We need the small pulley of a 3:1 belt drive; the large one has 54 teeth. The belt is HTD 5M, 15 mm wide, and runs at 860 rpm with 1.2 N m at most, reversing constantly. Measured from the tip of the motor's shaft, the 12 mm journal is 30 mm long up to a shoulder, the belt's centre is at 9 mm, and a 4 mm key lies from 2 to 16 mm, standing 1.5 mm proud. Two loose rings, 33 mm outside, 22 inside and 2 thick, guide the belt's edges and must be held on this part for good. It must not creep along the shaft. The make is 300 a year.

A third of 54 gives 18 teeth, and so 27.5 mm over the tips. The toothed face is 18 mm wide, 1.5 more than the belt on each side.

The guide rings settle the material. Each sits on a 22 mm seat under a thin lip, which is spun outward to 24 mm once the ring is on. Mild steel takes that without cracking. The teeth are round grooves, 2.2 mm deep, with tips rounded to 0.5 so that the belt's teeth enter easily. Between groove and keyway 3.6 mm of steel remains.

Beyond the front ring a 20 mm hub runs on to the shaft's shoulder. Its wall is 4 mm, enough thread for an M4 set screw, placed a quarter turn from the keyway. The key takes the reversing torque, and the screw only stops creep.

The model, in CadQuery:

```python
"""Motor pulley. With a lip at each end, spun over its flange."""

import math
import cadquery as cq

FIT = 0.06  # play of a spigot or slip fit, taken off the shaft
LEAD_IN = 0.5
BELT_PITCH = 5
PITCH_LINE = 0.57
SMALL_TEETH = 18
SMALL_OD = round(SMALL_TEETH * BELT_PITCH / math.pi - 2 * PITCH_LINE, 1)
GROOVE_D, GROOVE_DEPTH, TOOTH_R = 3.2, 2.2, 0.5
PULLEY_L = 30
FACE_W = 18
SMALL_HUB_D = 20
SET_SCREW_AT = 25
FLANGE_BORE = 22
FLANGE_T = 2
STAKE_D, STAKE_T = 24, 0.6  # the lips that are spun over the flanges
JOURNAL_D = 12
KEY_W = 4
KEYWAY_TO = 7.8


def groove_pcd(od):
    return od - 2 * GROOVE_DEPTH + GROOVE_D


def toothed(od, teeth, width):
    """A pulley's rim: round grooves, and rounded tips that let the belt's teeth in."""
    return (
        cq.Workplane("XY")
        .circle(od / 2)
        .extrude(width)
        .polarArray(groove_pcd(od) / 2, 0, 360, teeth)
        .circle(GROOVE_D / 2)
        .cutBlind(width)
        .edges("|Z")
        .fillet(TOOTH_R)
    )


rear, front = -FLANGE_T, FACE_W + FLANGE_T
hub_r = SMALL_HUB_D / 2
lip_r = STAKE_D / 2
seat_r = (FLANGE_BORE - FIT) / 2

# hub, flange seats and lips
core = (
    cq.Workplane("XZ")
    .polyline([
        (0, rear),
        (hub_r, rear),
        (hub_r, rear - STAKE_T),
        (lip_r, rear - STAKE_T),
        (lip_r, rear),
        (seat_r, rear),
        (seat_r, front),
        (lip_r, front),
        (lip_r, front + STAKE_T),
        (hub_r, front + STAKE_T),
        (hub_r, PULLEY_L),
        (0, PULLEY_L),
    ])
    .close()
    .revolve(360, (0, 0), (0, 1))
    .faces(">Z")
    .edges()
    .chamfer(0.3)
)

# bore with its lead-in
body = (
    core.union(toothed(SMALL_OD, SMALL_TEETH, FACE_W))
    .faces(">Z")
    .workplane()
    .hole(JOURNAL_D)
    .faces(">Z")
    .edges(cq.selectors.RadiusNthSelector(0))
    .chamfer(LEAD_IN)
)

keyway = cq.Workplane("XY", origin=(0, 0, rear)).box(
    KEYWAY_TO, KEY_W, PULLEY_L - rear, centered=(False, True, False)
)
set_screw = (
    cq.Workplane("XZ", origin=(0, 0, SET_SCREW_AT)).circle(4 / 2).extrude(-SMALL_HUB_D)
)

result = body.cut(keyway).cut(set_screw)
```
